Inside a sealed, dry linear actuator, one part joins the gear motor to the lead screw's bearings and centres both in the 50 mm bore of the housing, where it is clamped endwise between a shoulder and a steel disc of 6 mm. From the motor's face, which has a 25 mm boss 2 mm high and four M3 threads on a 36 mm circle, the first of two 12 × 28 × 8 angular contact bearings starts at 4 mm, behind a 0.3 mm shim; a 3 mm collar on the screw separates it from the second. The screw pushes toward the motor with up to 2.4 kN when the actuator extends, and pulls away from it with as much when it draws in, or with 6.8 kN when a load hangs on it at rest. The motor turns with 3.3 N m, and 30 are built a year.

The motor and the screw meet in a short coupling, so their axes must agree. One turned block holds both: a 25.1 mm bore for the motor's boss and a 28 mm bore for the bearings, with an outside of 49.95 mm that slips into the housing.

Its length follows from the stack. The bearing bore is 19.3 mm deep, for shim, two bearings and collar; the remaining 3.7 mm are the lip that takes the screw's push. The lip is 1.45 mm wide, an area of 121 mm², so 2.4 kN press on it with 20 MPa. That is little for 6061, which I leave bare, as the actuator is dry inside.

The second bearing ends flush with the block's face, where the steel disc holds it. The disc hands the screw's pull of up to 6.8 kN on to the housing, so it doesn't load the block. Four 3.4 mm holes run right through, so the same long M3 screws fix disc, block and motor as one unit before it goes into the housing. They leave 2.3 mm of wall to the bearings.

CAD program (build123d, mm):

```python
"""Bearing block. Carries the motor on one face and the lead screw's two bearings in the other.
The motor's face is at z = 128, and the bearings lie toward +z."""

from math import cos, radians, sin
from build123d import *

CLEAR = {3: 3.4, 4: 4.5, 5: 5.5, 6: 6.6, 8: 9, 10: 11}  # ISO 273 clearance holes
LEAD = 0.5
SLIP = 0.05
CAP_SPIGOT = 20
BEARING_D = 28
BEARING_W = 8
SHIM = (22, 28, 0.3)
CUP_END = 177
GRAB_MOTOR, BLOCK_D, BLOCK_AT, SCREW_COLLAR, RETAINER = (45, 88, 25, 36, 56), 50, 128, (16, 3), (49.5, 23, 6)
BLOCK_END = CUP_END - CAP_SPIGOT - RETAINER[2]
SCREW_BEARINGS = (BLOCK_END - 2 * BEARING_W - SCREW_COLLAR[1], BLOCK_END - BEARING_W)
HANGING = (Align.CENTER, Align.CENTER, Align.MAX)


def polar(radius, angle):
    return radius * cos(radians(angle)), radius * sin(radians(angle))


def circle_of(count, diameter, z, first=0):
    """Places on a bolt circle."""
    return [Pos(*polar(diameter / 2, first + 360 * k / count), z) for k in range(count)]


BLOCK_SCREWS = circle_of(4, GRAB_MOTOR[3], BLOCK_END, 45)


def outline(corners, plane=Plane.XY):
    """A closed sketch through corners (u, v) or (u, v, radius)."""
    with BuildSketch() as sketch:
        with BuildLine():
            Polyline([c[:2] for c in corners], close=True)
        make_face()
        for u, v, radius in (c for c in corners if len(c) > 2):
            fillet(sketch.vertices().sort_by_distance((u, v, 0))[0], radius)
    face = sketch.face()
    return plane * (face if face.normal_at().Z > 0 else -face)


def half_section(corners):
    """The sketch of a turned piece through corners (r, z) or (r, z, chamfer)."""
    points = []
    for before, corner, after in zip(corners[-1:] + corners, corners, corners[1:] + corners[:1]):
        here = Vector(corner[:2])
        points += [here + (Vector(n[:2]) - here).normalized() * corner[2] for n in (before, after)] if len(corner) > 2 else [here]
    return outline([(p.X, p.Y) for p in points], Plane.XZ)


def holes(places, d, depth):
    """Cuts a hole down each place's z axis into the piece being built."""
    with Locations(*places):
        Cylinder(d / 2, depth, align=HANGING, mode=Mode.SUBTRACT)


boss = (GRAB_MOTOR[2] + 0.1) / 2
with BuildPart() as block:
    revolve(half_section([(boss, BLOCK_AT, LEAD), ((BLOCK_D - SLIP) / 2, BLOCK_AT, LEAD), ((BLOCK_D - SLIP) / 2, BLOCK_END, LEAD), (BEARING_D / 2, BLOCK_END, LEAD),
                          (BEARING_D / 2, SCREW_BEARINGS[0] - SHIM[2]), (boss, SCREW_BEARINGS[0] - SHIM[2])]), Axis.Z)
    holes(BLOCK_SCREWS, CLEAR[3], BLOCK_END - BLOCK_AT)

result = block.part
```
